Needed: the rigid centre of a small robot's drive wheel, between axle and rubber tyre. Measure from the wheel's inner face.
- Axle: steel, knurled, 5.5 mm in diameter, reaching 14 mm into the wheel from a 6 mm shoulder at the inner face. Its end has an M3 thread for a button-head screw with a 9 × 0.8 mm washer.
- The wheel must turn with the axle without backlash, and screw and washer must not stand out beyond the outer face.
- Tyre: 60 mm inside diameter, 18 mm wide, glued on.
- Torque up to 1 N m either way; radial load up to 79 N.
- Indoor floors, dust.
- 40 a year.

Backlash rules out a loose key or flat, so the hub is pressed onto the knurl. Its bore is reamed to 5.45 mm, 0.05 mm under the axle. At 1 N m the bore wall sees 1000 / 2.7 = 370 N over 240 mm², or 1.5 MPa, which sintered PA12 carries easily.

The bore is 14.2 mm deep, 0.2 mm more than the axle reaches. The washer therefore lands on the hub and clamps it against the shoulder, not on the axle's end. A 10 mm recess sinks washer and screw head below the outer face.

A solid disc would be heavy, so a 14 mm boss and a 3 mm rim are joined by a 3 mm web near the outer face and six 2 mm ribs behind it. The rim is 60 mm across and 18 mm wide to fill the tyre, with a small chamfer at the inner edge to start it. The hub is built with its axis upright, which keeps the rim round.

CAD program (OpenSCAD, mm):

```openscad
// Wheel hub. Its inner face lies on z = 0.

$fn = 180;
eps = 0.01;

M3_WASHER = [9, 3.2, 0.8];
PLASTIC_PRESS = 0.05;
WHEEL_W = 18;
TRACK = 258;
RIM_D = 60;
AXLE_X = [89, 134];
// the wheel is pressed on a knurl up to a shoulder, and so has no backlash
WHEEL_SEAT = 5.5;
WHEEL_SEAT_X = (TRACK - WHEEL_W) / 2;
HUB_PROUD = 0.2;
WHEEL_BORE = WHEEL_SEAT - PLASTIC_PRESS;

seat = AXLE_X[1] - WHEEL_SEAT_X;

// A solid of revolution about z, from corners [radius, z].
module lathe_part(profile) {
    rotate_extrude() polygon(profile);
}

module ribs() {
    for (i = [0:5])
        rotate([0, 0, i * 60])
            translate([RIM_D / 4 + 2 - (RIM_D / 2 - 8) / 2, -1, 2])
                cube([RIM_D / 2 - 8, 2, seat - 2 + eps]);
}

difference() {
    union() {
        lathe_part([
            [0, 0], [7, 0], [7, seat],
            [RIM_D / 2 - 3, seat], [RIM_D / 2 - 3, 0],
            [RIM_D / 2 - 0.6, 0], [RIM_D / 2, 0.6],
            [RIM_D / 2, WHEEL_W], [RIM_D / 2 - 3, WHEEL_W],
            [RIM_D / 2 - 4, seat + 3], [0, seat + 3]
        ]);
        ribs();
    }
    translate([0, 0, seat + HUB_PROUD])
        cylinder(d = M3_WASHER[0] + 1, h = 3 - HUB_PROUD + eps);
    translate([0, 0, -eps])
        cylinder(d = WHEEL_BORE, h = seat + HUB_PROUD + 2 * eps);
}
```
